A servo's lead has to leave its metal case without chafing or pulling on the solder joints.

The lead is flat: three round cores side by side, each 1.3 mm, so 3.9 × 1.3 mm. It passes through an end wall 1 mm thick. The opening there is 5 mm wide and 2.2 mm high, 0.6 mm of that in the case piece above and 1.6 mm in the one below, which close on it.

Measured from the wall's outer face, a circuit board begins 2.25 mm inside. The space behind the wall is 7 mm wide. Outside, 8 mm is free for the grommet and the lead's first bend.

The lead is bent and tugged whenever a servo is fitted. Grease may reach the inside; dew and dust the outside. It must go in after the lead has been threaded through. Quantity: 5,000 a year.

It has to give, grip and stand grease, so it is moulded in nitrile rubber. The two mould halves part along its middle, and a blade forms the way for the lead.

The neck is 5 × 2.4 mm in an opening 2.2 mm high. When the case closes, the 1.1 mm of rubber, above and below the cores together, is squeezed by 0.2 mm, about 18%. That steadies the lead but does not hold it against a tug. With a modulus of about 4 MPa the rubber presses with some 0.7 MPa on 3.9 × 1 mm above and below, and at a friction of 0.5 the lead slips at about 3 N; a hand easily pulls 20 N. So the grommet alone does not keep a pull off the solder joints. Before the case closes, the cores must also be bonded to the board, with epoxy over the joints and at least the last 1 mm of insulation, and a 20 N pull on the first servos must show that it holds.

A flange on each side of the wall stops it pulling through. The outer one is 6.1 × 3.8 mm and 1.4 mm thick. The inner one is 5.4 × 3.4 mm and only 0.8 mm thick, which leaves 0.45 mm to the board.

Outside, a nose 1.8 mm long tapers to 4.9 × 2.8 mm, so the lead bends over soft rubber and not at a hard edge. The whole stands out 3.2 mm, which leaves 4.8 mm for the bend. The parting line leaves a bead 0.1 mm high, which does no harm there.

The model, in build123d:

```python
"""Grommet. Along x; x = 0 lies on the end of the case."""

from build123d import *

LENGTH = 35.5
WIDTH = 15
END = LENGTH / 2
CORE_D = 1.3
FLANGE, NOSE_ROOT, NOSE_TIP = (6.1, 3.8), (5.5, 3.3), (4.9, 2.8)  # grommet sections: wide, high
FLANGE_L, NOSE_L, GROMMET_R, GROMMET_EDGE_R = 1.4, 1.8, 0.9, 0.2
GROMMET_SEAM = (0.1, 0.25)  # the bead along its parting line: high, wide
ROOM_X = (-16.75, 0.4)
NECK, INNER_FLANGE, INNER_FLANGE_L = (5, 2.4), (5.4, 3.4), 0.8

wall = END + ROOM_X[0]
with BuildPart() as grommet:
    for x, size in ((-FLANGE_L - NOSE_L, NOSE_TIP), (-FLANGE_L, NOSE_ROOT)):
        with BuildSketch(Plane.YZ.offset(x)):
            RectangleRounded(*size, GROMMET_R)
    loft()
    for x, length, size in ((-FLANGE_L, FLANGE_L, FLANGE), (0, wall, NECK), (wall, INNER_FLANGE_L, INNER_FLANGE)):
        with BuildSketch(Plane.YZ.offset(x)):
            RectangleRounded(*size, GROMMET_R)
        extrude(amount=length)
    ends = grommet.faces().filter_by(Axis.X).sort_by(Axis.X)[:2]
    fillet([edge for face in ends for edge in face.outer_wire().edges()], GROMMET_EDGE_R)
    high, tip = GROMMET_SEAM[0], -FLANGE_L - NOSE_L + GROMMET_EDGE_R
    side = [(tip, NOSE_TIP[0] / 2 + high), (-FLANGE_L, NOSE_ROOT[0] / 2 + high), (GROMMET_EDGE_R - FLANGE_L, FLANGE[0] / 2 + high), (0, FLANGE[0] / 2 + high)]
    with BuildSketch():
        Polygon(*[(x, -y) for x, y in side], *side[::-1], align=None)
    extrude(amount=GROMMET_SEAM[1] / 2, both=True)
    with BuildSketch(Plane.YZ):
        SlotOverall(3 * CORE_D, CORE_D)
    extrude(amount=WIDTH, both=True, mode=Mode.SUBTRACT)

result = grommet.part
```
